A pool crawler of up to 13 kg runs on six of these, 120 a year, in borated water. Each carries a rubber tyre of 90 mm diameter and 20 mm width, moulded straight onto it, with its middle 14 mm outside the hull's wall.

Measured outward from that wall, a fixed bearing housing stands in the way: 42 mm in diameter up to 4 mm, screw heads within a 41 mm circle up to 7 mm, then 27 mm in diameter up to 15.5 mm. The 10 mm axle has a shoulder at 16 mm and a 3 × 3 × 8 mm round-ended key centred at 21 mm, sunk 1.8 mm into the axle. A 23 mm cap, screwed into the axle's end, clamps at 26 mm. One wheel may have to take the whole weight, or 4 N m when the others are off the ground.

The bearing housing reaches deep into the wheel, so the wheel is a cup. A 64 mm bore runs 12 mm in from the hull side and clears the 41 mm circle of screw heads. The web follows, 3.5 mm thick, and the hub starts at the axle's shoulder, 0.5 mm clear of the housing.

The hub is 24 mm in diameter and 10 mm long, to fill the space between shoulder and cap. At 4 N m the key pushes with 4 / 0.005 = 800 N on 5 × 1.2 mm of flank, or 133 MPa, which 6061-T6 bears.

The tyre sits in a well 14 mm wide and 2 mm deep between two 3 mm flanges, so side loads in a turn push on metal and don't rest on the bond alone. Everything is round except the keyway, so it is turned from a sawn slug, the keyway is broached, and the wheel is anodised against the water.

The part in build123d (millimetres):

```python
"""Wheel. Its hull side lies on z = 0, which is 4 mm outside the hull's wall, and z runs outward."""

from build123d import *

LEAD_IN = 0.3
SHAFT_D = 10
HUB_IN = 16
HUB_OUT = 26
KEY_3 = (3, 8, 1.8, 1.4)
WHEEL_IN, WHEEL_W, RIM_D, DISH_D, DISH_DEPTH, HUB_D = 4, 20, 72, 64, 4.5, 24
BEAD_D, BEAD_W = 68, 14  # the tyre fills a well between the rim's two flanges


def outline(*corners):
    """Half section of a turned piece. A corner is (diameter, z) or (diameter, z, chamfer)."""
    points, out = [Vector(c[0] / 2, c[1]) for c in corners], []
    for k, (p, c) in enumerate(zip(points, corners)):
        near = (points[k - 1], points[(k + 1) % len(points)])
        out += [p + (q - p).normalized() * c[2] for q in near] if len(c) > 2 else [p]
    with BuildSketch(Plane.XZ) as half:
        with BuildLine():
            Polyline(*out, close=True)
        make_face()
    return half.sketch


def hub_keyway(bore, key, z0, z1):
    with Locations((0, 0, z0)):
        Box(bore / 2 + key[3], key[0], z1 - z0, align=(Align.MIN, Align.CENTER, Align.MIN), mode=Mode.SUBTRACT)


face, hub, flange = WHEEL_W - DISH_DEPTH, (HUB_IN - WHEEL_IN, HUB_OUT - WHEEL_IN), (WHEEL_W - BEAD_W) / 2
with BuildPart() as wheel:
    revolve(outline((SHAFT_D, hub[0], LEAD_IN), (DISH_D, hub[0]), (DISH_D, 0, 0.5), (RIM_D, 0),
                    (RIM_D, flange), (BEAD_D, flange), (BEAD_D, flange + BEAD_W), (RIM_D, flange + BEAD_W),
                    (RIM_D, WHEEL_W), (DISH_D, WHEEL_W, 0.5), (DISH_D, face), (HUB_D, face), (HUB_D, hub[1], LEAD_IN), (SHAFT_D, hub[1])), Axis.Z)
    hub_keyway(SHAFT_D, KEY_3, *hub)

result = wheel.part
```
